- Closes the back of a rail-mounted surge protector, Z 0 to 0.8 from the back face. X counts from the middle, Y from the rail's underside.
- The housing has 21 slots with ledges at Z 4.8, and 1.3 mm round holes at (±24, 22.5), (12.5, 41), (-12.8, 40.6), (4.2, 40.6), (-29, 12.5), (-25, 12.5), (-4, 7), (17.6, 5.2), (31.5, 5.2).
- Six M3 screws at X ±28.1, ±36.9, ±45.7, with top faces at Y 54.2, 40.4, 26.6. Heads are 4.5 mm across, their tops 2.8 below these faces. They must stay in when unscrewed; a 3.5 mm blade must reach them.
- Yokes slide at Z 0.75.
- The circuit board's underside is at Z 1.7.
- A gas tube, 5 mm in diameter and 5 long, lies at (-5, 12.5), Z 3.1.
- Wires enter from the outer sides, 10.7 to 13.5 below the terminals' top faces. Each entry must narrow to 3 mm between the side walls.
- A plug seats at Y 46.5, from X -14.3 to 6.4. Its own circuit board reaches down into the housing, its underside also at Z 1.7. Stubs of its moulding gates, at X 4.7, must not touch the seat.
- A coding socket's lug, 1 by 0.85 mm, reaches back to Z 0.15 at (-20.4, 51.5).
- Unused openings at (12, 65.8) and (18.9, 54.2) need closing.
- V-0; no glue or welding; one mould slide at most.

With glue and welding ruled out, the cover snaps on. Its 21 hooks have 0.3 mm barbs and must bend without cracking, which suits unfilled PA6 V0. Each barb has a window under it, so the injection mould forms it without a slide.

The one slide is kept for six collars. Their 3.6 mm bores pass the 3.5 mm blade but hold back the 4.5 mm heads, and they end 0.1 mm above them.

Ten hexagonal pegs, 1.5 mm across corners, crush into the round holes and hold the middle and the edge along the rail. Three of them rise from stand-offs that carry the board at Z 1.7.

The plate is 0.8 mm thick. It is sunk to 0.6 mm beside the yokes, which would otherwise rub, and to 0.55 mm in a cradle under the gas tube. Two small plates blank the unused openings.

The model, in FreeCAD:

```python
"""Base cover."""

import math
import FreeCAD as App
import Part
from FreeCAD import Vector

WIDTH = 6.2
SKIN = 0.8
RIM = 0.8
DRAFT = 0.5
MID, INNER = WIDTH / 2, WIDTH - SKIN
BARB, BARB_L, BARB_PLAY = 0.3, 1.3, 0.1  # the covers' snap hooks
BASE_LEDGE = 4.8
BASE_HOOK_T = 0.9
PEG_D = 1.3
RAIL_X = -5.8
RAIL_H = 7.5
RECESS = 35.15
LIP = RAIL_H - 1.15
BELLY = 3.2
HOOK_X = RAIL_X - RECESS / 2
TOP, AXIS, STEP_X, STEP_Y, FLANK_R = 54.2, 28.1, 8.8, 13.8, 52
SIDES = [[(side, side * (AXIS + n * STEP_X), TOP - n * STEP_Y) for n in range(3)] for side in (1, -1)]
TERMINALS = SIDES[0] + SIDES[1]
BORE = 3.6
COLLAR_H = 2.7
LINTEL = 0.95
POCKET = 2.55
POCKET_BACK = SKIN - 0.2
BORE_EDGE = [(0, -COLLAR_H), (BORE / 2, -COLLAR_H), (BORE / 2 + 0.03, -0.3), (BORE / 2 + 0.2, 0)]
BAR_TOP = -9.9
BAR_T = 0.8
OPENING, THROAT_W = 2.8, 3  # wire entry for gauges A3 and B3 of IEC 60947-1, 2.8 x 2.4 and 2.7 round
THROAT_END, OUTER_HOOK = 3.7, 4.85  # outward from the screw's axis
ROOF = BAR_TOP - BAR_T
FLOOR = ROOF - OPENING
YOKE_T = 0.8
POCKET_END = FLOOR - YOKE_T - 0.05
SHOULDER = 65.8
SEAT = 46.5
KEY_SEAT = 53
KEY_X = -20.4
LUG_AT = 1.5
PLUG_GATE_X = 4.7  # where the plug's mouldings have their gates
BOARD_Z = 1.7
CARD_X = -4.3
CARD_W = 16.2
EARTH_Y = 12.5
EARTH_PEGS = [(-29, EARTH_Y), (-25, EARTH_Y)]
BOARD_PEGS = [(-24, 22.5), (24, 22.5), (12.5, 41)]
TUBE_D = 5
EARTH_TUBE = (-5, EARTH_Y)
EARTH_TUBE_L = 5
PORTS = [(12, SHOULDER), (18.9, TOP)]  # blanked openings
PORT_D = 4
SOCKET_PEGS = [(CARD_X - 8.5, 40.6), (CARD_X + 8.5, 40.6)]
SOLE_POSTS = [(-4, 7), (17.6, 5.2), (31.5, 5.2)]  # hold the cover's edge along the rail
BASE_HOOKS = [  # x, y, the way the barb points, length of the slot
    *[(x + s * OUTER_HOOK, y - 5.35, 90 - 90 * s, 3.7) for s, x, y in TERMINALS],
    *[(x - s * 4.2, y - 2.15, 90 - 90 * s, 3.2) for s, x, y in TERMINALS if y < TOP],
    *[(x - 4.4, y - 5.5, 62, 3.2) for s, x, y in TERMINALS[1:3]],
    *[(x + 3.5, y - 6.8, 180, 3.2) for s, x, y in TERMINALS[4:]],
    (-23.45, 50.9, 0, 3.2), (-46, 8.9, -90, 4.2), (45.9, 8.9, -90, 3.2),
    (23.4, 50, 90, 3.2), (15.6, 48.8, 0, 3.2), (13.9, 57.3, 180, 3.2), (13.6, 61.1, 180, 2.8)]
BASE_TOP = [
    (24.9, TOP, 0.4), (24.6, TOP - 1, 0.3), (22.3, TOP - 1, 0.3), (22, TOP, 0.4), (16.3, TOP, 0.3), FLANK_R, (15.1, SHOULDER, 0.5),
    (6.9, SHOULDER, 1), (6.4, SEAT, 1), (-14.3, SEAT, 1), (-14.4, KEY_SEAT, 1), (-23.9, KEY_SEAT), (-23.9, SHOULDER, 0.3),
    (-25.4, SHOULDER, 0.3), FLANK_R, (-26.8, TOP, 0.3)]
BASE_SOLE = [
    (-52.45, 8, 0.6), (-45, 4.4, 2), (-28.5, 1.5, 2), (-20.5, 1.5, 0.6), (-19.7, 5.4, 2.5), (-22.3, LIP), (HOOK_X, LIP), (HOOK_X, RAIL_H),
    (-22, RAIL_H), (-21.6, RAIL_H + 0.35), (-17, RAIL_H + 0.35), (-16.6, RAIL_H),
    (-14.3, RAIL_H, 1), (-12.7, 4.8, 1.5), (4.9, 4.8, 1.5), (6.5, RAIL_H, 1), (10.4, RAIL_H, 0.3)]
BASE_BELLY = [(15.4, 10.8, 0.3), (15.4, BELLY, 1), (46.4, BELLY, 1)]


def outline(*points):
    """A face through corners (x, y) or (x, y, fillet). A lone number makes that side an arc of this radius."""
    corners, radii, bends = [], [], []
    for point in points:
        if isinstance(point, tuple):
            corners.append(Vector(point[0], point[1], 0))
            radii.append(point[2] if len(point) == 3 else 0)
            bends.append(0)
        else:
            bends[-1] = point
    count = len(corners)

    def inward(i, p):
        """How far p lies inward of side i, and the inward normal there."""
        a, b, bend = corners[i], corners[(i + 1) % count], bends[i]
        left = Vector(a.y - b.y, b.x - a.x, 0).normalize()
        if not bend:
            return (p - a).dot(left), left
        centre = (a + b) * 0.5 + left * math.sqrt(bend ** 2 - ((b - a).Length / 2) ** 2)
        distance = bend - (centre - p).Length
        return distance, (centre - p).normalize()

    # Each corner as the start, middle and end of its fillet
    rounds = []
    for i, corner in enumerate(corners):
        if not radii[i]:
            rounds.append((corner, corner, corner))
            continue
        before = (i - 1) % count
        n1, n2 = inward(before, corner)[1], inward(i, corner)[1]
        r = math.copysign(radii[i], n1.cross(n2).z)  # negative in a hollow corner
        p = corner
        for _ in range(10):
            d1, n1 = inward(before, p)
            d2, n2 = inward(i, p)
            e1, e2 = r - d1, r - d2
            det = n1.x * n2.y - n1.y * n2.x
            p = p + Vector((e1 * n2.y - e2 * n1.y) / det, (e2 * n1.x - e1 * n2.x) / det, 0)
        rounds.append((p - n1 * r, p - (n1 + n2).normalize() * r, p - n2 * r))

    edges = []
    for i, (start, middle, end) in enumerate(rounds):
        if radii[i]:
            edges.append(Part.Arc(start, middle, end).toShape())
        following = rounds[(i + 1) % count][0]
        if bends[i]:
            chord_mid = (end + following) * 0.5
            distance, normal = inward(i, chord_mid)
            edges.append(Part.Arc(end, chord_mid - normal * distance, following).toShape())
        else:
            edges.append(Part.LineSegment(end, following).toShape())
    return Part.Face(Part.Wire(edges))


def prism(x0, x1, y0, y1, start, end, drafted=False):
    """A block from one Z to another; if drafted, it narrows on the way."""
    if not drafted:
        return Part.makeBox(x1 - x0, y1 - y0, end - start, Vector(x0, y0, start))
    d = (end - start) * math.tan(math.radians(DRAFT))
    # A wedge narrows along Y, so it is made lying down
    wedge = Part.makeWedge(x0, start, -y1, -y1 + d, x0 + d, x1, end, -y0, -y0 - d, x1 - d)
    return wedge.rotated(Vector(0, 0, 0), Vector(1, 0, 0), 90)


def lug_window(y):
    return prism(-0.6, 0.6, -0.5, 0.5, 0, SKIN).translated(Vector(KEY_X, y, 0))


def gate_relief(depth):
    """A notch in the seat that takes the stubs of the plug's gates, so that its shoulders land"""
    return prism(-0.9, 0.9, -depth, 1, 0, SKIN).translated(Vector(PLUG_GATE_X, SEAT, 0))


def tube_relief(place, length):
    """A gas tube is thicker than the room between the side walls, and lies in a cradle in each"""
    return Part.makeCylinder(TUBE_D / 2 + 0.05, length + 0.6, Vector(place[0] - length / 2 - 0.3, place[1], MID), Vector(1, 0, 0))


def at_hook(shape, x, y, way):
    """Places a shape at a hook; its Y is the way the barb points."""
    return shape.rotated(Vector(0, 0, 0), Vector(0, 0, 1), way - 90).translated(Vector(x, y, 0))


def base_edge(riser):
    """From terminal 3 over the top and down to the rail's right flange. A riser shorter than a step leaves a sloping fin."""
    right, left = [[p for s, x, y in half for p in ((x + s * 5.7, y, 0.6), FLANK_R, (x + s * 7.2, y - riser, 0.3))] for half in SIDES]
    return [*right[::-1], *BASE_TOP, *left[:-1], *BASE_SOLE]


def slab(points, half):
    """A profile of (y, z) points, extruded by half each way along X."""
    corners = [Vector(-half, y, z) for y, z in points]
    return Part.Face(Part.makePolygon(corners + corners[:1])).extrude(Vector(2 * half, 0, 0))


def hook(length, ledge, thickness):
    under, tip = ledge + BARB_PLAY, ledge + BARB_L
    arm = prism(0.15 - length / 2, length / 2 - 0.15, -0.03 - thickness, -0.03, SKIN, tip, drafted=True)
    barb = slab([(-0.2, SKIN), (-0.03, SKIN), (0, under), (BARB, under), (BARB, under + 0.4), (-0.2, tip)], length / 2 - 0.7)
    # the back slopes, so that the bent tip clears its slot
    back = slab([(-0.65, tip), (-1, tip), (-1, ledge - 1)], length)
    return arm.fuse(barb).cut(back).removeSplitter()


def barb_windows(hooks):
    return [at_hook(prism(0.7 - length / 2, length / 2 - 0.7, -0.03, 1, 0, SKIN), x, y, way) for x, y, way, length in hooks]


def pegs(places, start, end):
    """Hexagonal pegs on a cover, whose corners crush 0.2 in the round holes of the posts."""
    r = PEG_D / 2 + 0.1
    corners = [Vector(r * math.cos(math.radians(60 * n)), r * math.sin(math.radians(60 * n)), start) for n in range(6)]
    peg = Part.Face(Part.makePolygon(corners + corners[:1])).extrude(Vector(0, 0, end - start))
    peg = peg.makeChamfer(0.3, [e for e in peg.Edges if e.CenterOfMass.z > end - 0.01])
    return [peg.translated(Vector(x, y, 0)) for x, y in places]


def funnel_cheeks(face, grow):
    """The wedges on a side wall's inner face that narrow the wire entries to their throats."""
    rise = (INNER - SKIN - THROAT_W) / 2
    sections = []
    for x, low, high, thick in ((POCKET + 0.05, FLOOR, ROOF, rise), (THROAT_END, FLOOR, ROOF, rise), (6.1, -13.75, -8, 0.1)):
        y0, y1 = low - grow, high + grow
        corners = [Vector(x, y0, -thick), Vector(x, y1, -thick), Vector(x, y1, thick), Vector(x, y0, thick)]
        sections.append(Part.makePolygon(corners + corners[:1]))
    wedge = Part.makeLoft(sections, True, True)
    upper = prism(-10, 10, -20, 0, 0, 5)
    return [wedge.rotated(Vector(0, 0, 0), Vector(0, 1, 0), 90 - 90 * side).common(upper).translated(Vector(x, y, face))
            for side, x, y in TERMINALS]


def collar():
    """Guides the screwdriver, and keeps the screw in by its head."""
    half = POCKET - 0.12
    top = INNER + 0.35
    tube = prism(-half, half, -COLLAR_H, -LINTEL, SKIN, top, drafted=True)  # bulges into the front's window
    tube = tube.makeFillet(2.3, [e for e in tube.Edges if e.CenterOfMass.z > top - 0.01 and abs(e.CenterOfMass.x) > 2])
    tube = tube.fuse(prism(-half, half, -LINTEL - 0.15, 0, SKIN, INNER - 0.03, drafted=True)).removeSplitter()
    corners = [Vector(x, y, MID) for x, y in [(0, 0), *BORE_EDGE]]
    bore = Part.Face(Part.makePolygon(corners + corners[:1])).revolve(Vector(0, 0, MID), Vector(0, 1, 0), 360)
    return tube.cut(bore)


cover = outline(*base_edge(12.4), (9.4, 11.7), (12.3, 11.7), (12.7, 10.8), *BASE_BELLY, (49.45, 11.7), (52.5, 11.8)).extrude(Vector(0, 0, SKIN))
cover = cover.cut(lug_window(KEY_SEAT - LUG_AT))
cover = cover.cut(gate_relief(0.5))
for side, x, y in TERMINALS:
    cover = cover.cut(prism(x - POCKET, x + POCKET, y + POCKET_END, y - COLLAR_H, POCKET_BACK, SKIN + 1))

# Snap hooks, each with a window under its barb
for window in barb_windows(BASE_HOOKS):
    cover = cover.cut(window)
parts = [at_hook(hook(length, BASE_LEDGE, BASE_HOOK_T), x, y, way) for x, y, way, length in BASE_HOOKS]

tube = collar()
parts += [tube.translated(Vector(x, y, 0)) for side, x, y in TERMINALS]
parts += funnel_cheeks(SKIN, -0.1)
for x, y in PORTS:
    plate = prism(-2.05, 2.05, -1.8, -0.9, SKIN, WIDTH - 0.1, drafted=True)  # blanking plates
    parts.append(plate.translated(Vector(x, y, 0)))
    cradle = prism(x - 2, x + 2, y - 1, y, SKIN, MID - 1.2)
    parts.append(cradle.cut(Part.makeCylinder(PORT_D / 2, 3, Vector(x, y - 2, MID), Vector(0, 1, 0))))

# Pegs, stand-offs for the board, and a rib behind the plug's circuit board
parts += [Part.makeCylinder(2.6 / 2, BOARD_Z - SKIN, Vector(x, y, SKIN)) for x, y in BOARD_PEGS + SOCKET_PEGS]
parts += pegs(BOARD_PEGS + SOCKET_PEGS, BOARD_Z, 4.6)
parts += pegs(EARTH_PEGS, SKIN, 4.8)
parts += pegs(SOLE_POSTS, SKIN, 3.2)
parts.append(prism(CARD_X - CARD_W / 2, CARD_X + CARD_W / 2, SEAT - RIM, SEAT, SKIN, BOARD_Z - 0.15))

cover = cover.multiFuse(parts).removeSplitter()
cover = cover.cut(tube_relief(EARTH_TUBE, EARTH_TUBE_L))

result = cover
Part.show(result)
```
